Sound has to reach a small microphone board from a 1.1 mm hole in a case wall without leaking into the case, where a loudspeaker plays. The board is 0.8 mm thick; its port carries a mesh 0.1 mm thick and 3.4 mm across, and the wall lies 1.03 mm above the mesh. Two 1 mm holes go through the board 2.7 mm either side of the port and 1.4 mm behind it, and the board's leading edge is 1.8 mm ahead of the port. The board is slid into the case edge first, so the seal drags along the wall as it goes in. The device is used in dry rooms, and 30,000 seals are needed a year.

The seal must give easily, because it is squeezed by a thin board in loose rails. Silicone of 40 Shore A does that. A round bead, 3.2 mm across, stands 1.3 mm high in a gap of 1.03 mm, so it is squeezed by a fifth. A 1.1 mm channel runs through it, in line with the hole in the wall, and the bead's rim is rounded by 0.3 mm to help it slide.

Dragging along the wall would push a loose seal off the port, so it is anchored. A pad of 7.2 x 4.4 x 0.6 mm carries two 1 mm pegs that pass through the board and end in 1.3 mm barbs. Such small barbs can't be pushed through, so each has a thin tail to pull it by.

It is compression moulded. The mould parts at the pad's back, which keeps flash off the sealing bead, and the barbs are soft enough to strip out.

CAD program (FreeCAD, mm):

```python
"""Microphone boot. Lies on the mesh, z = 0, with two barbed pegs that are pulled through the board by their tails; its bead seals on the wall, which lies toward -Z. The port is at X = Y = 0, and the board's leading edge lies toward +Y."""

import FreeCAD as App
import Part
from FreeCAD import Vector

MIC_HOLE = 1.1
MIC_BOARD_T = 0.8
MIC_PORT_IN = 1.8  # from the board's leading edge
BOOT_W, BOOT_L, BOOT_T, BOOT_BEAD, BOOT_H = 7.2, 4.4, 0.6, 3.2, 1.3  # the bead is squeezed by a fifth
BOOT_PEG, BOOT_BARB, BOOT_BARB_H, BOOT_PEG_X, BOOT_PEG_IN = 1, 1.3, 1, 2.7, 1.4
BOOT_TAIL, BOOT_TAIL_L = 0.8, 3  # by which each barb is pulled through its hole
CLOTH_T = 0.1
BOOT_PEGS = [(side * BOOT_PEG_X, -BOOT_PEG_IN) for side in (-1, 1)]

plate = Part.makeBox(BOOT_W, BOOT_L, BOOT_T, Vector(-BOOT_W / 2, MIC_PORT_IN - 0.1 - BOOT_L, -BOOT_T))
plate = plate.makeFillet(0.8, [e for e in plate.Edges if e.BoundBox.ZLength > BOOT_T / 2])

bead = Part.makeCylinder(BOOT_BEAD / 2, BOOT_H, Vector(0, 0, -BOOT_H))
bead = bead.makeFillet(0.3, [e for e in bead.Edges if e.CenterOfMass.z < -BOOT_H + 0.01])

pegs = []
barb_z = CLOTH_T + MIC_BOARD_T
for x, y in BOOT_PEGS:
    pegs.append(Part.makeCylinder(BOOT_PEG / 2, barb_z, Vector(x, y, 0)))
    pegs.append(Part.makeCone(BOOT_BARB / 2, BOOT_TAIL / 2, BOOT_BARB_H, Vector(x, y, barb_z)))
    pegs.append(Part.makeCylinder(BOOT_TAIL / 2, BOOT_TAIL_L, Vector(x, y, barb_z + BOOT_BARB_H)))

boot = plate.multiFuse([bead] + pegs)
boot = boot.cut(Part.makeCylinder(MIC_HOLE / 2, BOOT_H + 2, Vector(0, 0, -BOOT_H - 1)))

result = boot.removeSplitter()
Part.show(result)
```
